Four legs carry a spraying aircraft that lands with up to 52 kg at 3 g, which puts 383 N on each foot. Each leg leaves the flat underside of the body at 15° from upright, splaying outward. Measure down its axis from that surface. A clamp of 20 mm bore grips the first 62 mm. A crossbar joint, also 20 mm, sits at 376 mm and has two 4.9 mm pegs that point at the leg's axis, fore and aft. At 548 mm the axis meets that of a 20 mm skid tube, and a clamp holds the leg's last 38 mm. The crossbar ties opposite legs together. Mud, fertiliser and daily washing are to be expected.

On a smooth floor the foot slides outward, so the leg bends most at the crossbar. There the foot's 383 N acts at 44.6 mm, which is 17.1 N m. A 20 mm tube with a 1.5 mm wall has a section modulus of 375 mm³, so it sees 46 MPa. If one skid takes the whole landing, that doubles to 91 MPa, still well inside 6061-T6.

The top is cut at 15° and lies flat against the body, so landing force goes through the tube's end and not through the clamp's grip. The lower end is cut square at 538 mm and stands on the skid's crown for the same reason.

One 5 mm hole goes through both walls at 376 mm for the crossbar joint's pegs. It runs fore and aft, on the neutral axis of the main bending, where it costs almost no strength. Saw, drill and anodise is all the work, and one leg serves all four corners.

CAD program (build123d, mm):

```python
"""Leg."""

import math
from build123d import *

CUT = Mode.SUBTRACT
SKID_Z = 22.5
LEG_SPLAY = 15
CROSSBAR_Z = 189
LEG_D = 20
TUBE_WALL = 1.5
TEE_PEG = 5  # the hole that the crossbar joint's pegs stand in
FLOOR_Z = 552


def tan(degrees):
    return math.tan(math.radians(degrees))


def oblong(x0, x1, y0, y1):
    return [(x0, y0), (x1, y0), (x1, y1), (x0, y1)]


def peg(at, way, d, length, draft=0.0):
    """A boss, pin or hole that starts with diameter d and narrows by its draft."""
    place = Plane(at, z_dir=way)
    return Solid.make_cone(d / 2, d / 2 - length * tan(draft), length, place) if draft else Solid.make_cylinder(d / 2, length, place)


def turned(profile, on=Plane.XY):
    """A profile of (radius, height), revolved."""
    with BuildPart() as body:
        with BuildSketch(Plane.XZ):
            Polygon(*profile, align=None)
        revolve(axis=Axis.Z)
    return body.part.moved(on.location)


LEG_LEN = (FLOOR_Z - SKID_Z) / math.cos(math.radians(LEG_SPLAY)) - LEG_D / 2
CROSSBAR_DOWN = (FLOOR_Z - CROSSBAR_Z) / math.cos(math.radians(LEG_SPLAY))


def tube(d, wall, z0, z1):
    return turned(oblong(d / 2 - wall, d / 2, z0, z1))


LEG_FLANGE_PLANE = Plane(Rot(0, LEG_SPLAY, 0))

with BuildPart() as leg:
    add(tube(LEG_D, TUBE_WALL, -LEG_LEN, 10))
    split(bisect_by=LEG_FLANGE_PLANE, keep=Keep.BOTTOM)
    add(peg((0, -LEG_D, -CROSSBAR_DOWN), (0, 1, 0), TEE_PEG, 2 * LEG_D), mode=CUT)

result = leg.part
```
